- Joins a plastic piston to a jaw carrier so that the screw is tight while the piston can still shift sideways and follow its bore.
- Datum: the outer face of the carrier's web; the piston lies on its inner side.
- Web: 2.0 mm thick, hole 4.1 dia.
- Piston: its end carries a brass insert, M2.5 inside and 3.5 dia. outside, which may take the clamping.
- Screw: M2.5, head 3.8 dia.
- Around it on the outside is a jaw plate with an opening of 6.2 dia.
- Pull from the piston: up to 7.6 N, reversing at each stroke.
- The part stays in view and is made 400 times a year.

A plain washer would clamp the web and force the piston to follow the carrier's errors. This seat has a sleeve that passes through the web and lands on the brass insert, so the screw clamps metal on metal.

The sleeve is 2.15 mm long against a 2.0 mm web, which leaves 0.15 mm of end play. Its 3.6 mm diameter gives 0.25 mm of room all round in the hole. The 2.6 mm bore leaves a wall of 0.5 mm.

The flange is 5.5 mm across, so it overlaps the hole's edge by 0.7 mm and stays clear of the jaw's opening even when shifted fully aside. It is 0.7 mm thick.

It is turned from 303, which cuts freely and needs no coating. The sleeve's end and the flange's underside are cut in one chucking, because their distance sets the play. The visible edge is rounded 0.4 and polished.

CAD program (FreeCAD, mm):

```python
"""Screw seat. Its origin is under the flange. The screw clamps its sleeve on the piston's insert, and the carrier lies loose between flange and piston."""

import FreeCAD as App
import Part
from FreeCAD import Vector

M25_CLEAR = 2.6
CARRIER_T = 6
RECESS_DEPTH = 1.5
SEAT_DEPTH = 2.5
WASHER_D, WASHER_T, WASHER_R = 5.5, 0.7, 0.4
SLEEVE_D, SLEEVE_EDGE, END_PLAY = 3.6, 0.1, 0.15  # the seat's sleeve is longer than the carrier's web is thick, so the tight screw leaves the piston free to follow its bore
WEB_T = CARRIER_T - RECESS_DEPTH - SEAT_DEPTH
SLEEVE_L = WEB_T + END_PLAY

seat = Part.makeCylinder(WASHER_D / 2, WASHER_T)
seat = seat.makeFillet(WASHER_R, [e for e in seat.Edges if e.CenterOfMass.z > WASHER_T - 0.01])
sleeve = Part.makeCylinder(SLEEVE_D / 2, SLEEVE_L, Vector(0, 0, -SLEEVE_L))
sleeve = sleeve.makeChamfer(SLEEVE_EDGE, [e for e in sleeve.Edges if e.CenterOfMass.z < -SLEEVE_L + 0.01])
seat = seat.fuse(sleeve).removeSplitter()
seat = seat.cut(Part.makeCylinder(M25_CLEAR / 2, SLEEVE_L + WASHER_T + 2, Vector(0, 0, -SLEEVE_L - 1)))

result = seat
Part.show(result)
```
